- Draws a slit aluminium post shut round an indicator's stem, by finger and thumb.
- Datum: the flat seat on the post's side; depths run inward along the screw's axis.
- Near jaw: 3.4 mm clearance hole, 3.1 deep. Then a 0.4 mm slit. Far jaw: M3 x 0.5 from 3.5, tapped to 9.25, of which the last 1.25 is the tap's lead.
- The seat is flat for 3 mm round the axis.
- Outward, the arm's edge is 9.5 mm from the seat, and the arm's top is 17.5 mm below the axis.
- A dial bezel stands beside the screw: 5.9 mm from its axis at the seat, 9.4 mm at the arm's edge.
- Torque up to 0.3 N m, which pulls 500 N.
- Dry, dusty; undone each time the indicator comes off.
- 3,000 a year.

Fingers can't work between the post and the bezel, so the knob has to stand outside the arm. A collar 6 mm across and 10 long carries it there, 0.5 mm past the arm's edge, and seats on the flat.

The knob is 12 mm across and 5 high, with a diamond knurl. It clears the bezel by over 3 mm, and 0.3 N m on it takes 50 N at the rim, about what finger and thumb can give. So its size also protects the small thread.

The screw is 8 mm long: 4.5 mm engages the far jaw, 1.5 diameters, and the tip stops where the tap's lead begins, so the collar seats before the thread can jam.

Turned C360 brass is strong enough. At the 2.3 mm thread relief, 500 N on 4.15 mm² is 120 MPa of tension. About half the torque, 0.15 N m, gets past the collar's friction and twists the relief, which adds 63 MPa of shear. Together they come to about 160 MPa (√(120² + 3 × 63²)), against a yield near 300.

The model, in CadQuery:

```python
"""Stem screw."""

from math import cos, pi, radians, sqrt
import cadquery as cq

PINCH_D = 3
PINCH_PITCH = 0.5
PINCH_L = 8
KNOB_EDGE = 0.6
KNURL_PITCH, KNURL_ANGLE, KNURL_DEPTH = 1.2, 30, 0.3  # DIN 82 diamond knurl
PINCH_KNOB, PINCH_COLLAR = (12, 5), (6, 10)  # stands out past the arm's edge


def thread_relief(d, pitch):
    """Diameter and width of the groove between a thread and its shoulder."""
    return round(d - 1.4 * pitch, 1), max(2 * pitch, 1.5)


def threaded_end(d, pitch, length):
    """Relief, thread and chamfer, from a shoulder at z = 0."""
    relief_d, relief_w = thread_relief(d, pitch)
    thread = (
        cq.Workplane("XY", origin=(0, 0, relief_w))
        .circle(d / 2)
        .extrude(length - relief_w)
        .faces(">Z")
        .edges()
        .chamfer((d - relief_d) / 2)
    )
    return cq.Workplane("XY").circle(relief_d / 2).extrude(relief_w).union(thread)


def knurled(d, height, edge=KNOB_EDGE, pitch=KNURL_PITCH, depth=KNURL_DEPTH):
    """A chamfered disc with a diamond knurl, below z = 0."""
    grooves, groove = round(pi * d * cos(radians(KNURL_ANGLE)) / pitch), depth * sqrt(2)
    disc = cq.Workplane("XY").circle(d / 2).extrude(-height).edges("%CIRCLE").chamfer(edge)
    for lean in (-KNURL_ANGLE, KNURL_ANGLE):
        cutter = (
            cq.Workplane("XY")
            .box(groove, groove, 2 * height)
            .rotate((0, 0, 0), (0, 0, 1), 45)
            .rotate((0, 0, 0), (1, 0, 0), lean)
            .val()
        )
        disc = disc.cut(
            cq.Workplane("XY", origin=(0, 0, -height / 2))
            .polarArray(d / 2, 0, 360, grooves)
            .eachpoint(lambda loc: cutter.moved(loc), useLocalCoordinates=True)
        )
    return disc


knob = PINCH_KNOB
collar = PINCH_COLLAR
d = PINCH_D
pitch = PINCH_PITCH
length = PINCH_L

collar_d, collar_h = collar
screw = (
    knurled(*knob)
    .translate((0, 0, -collar_h))
    .union(cq.Workplane("XY").circle(collar_d / 2).extrude(-collar_h))
    .union(threaded_end(d, pitch, length))
)

result = screw
```
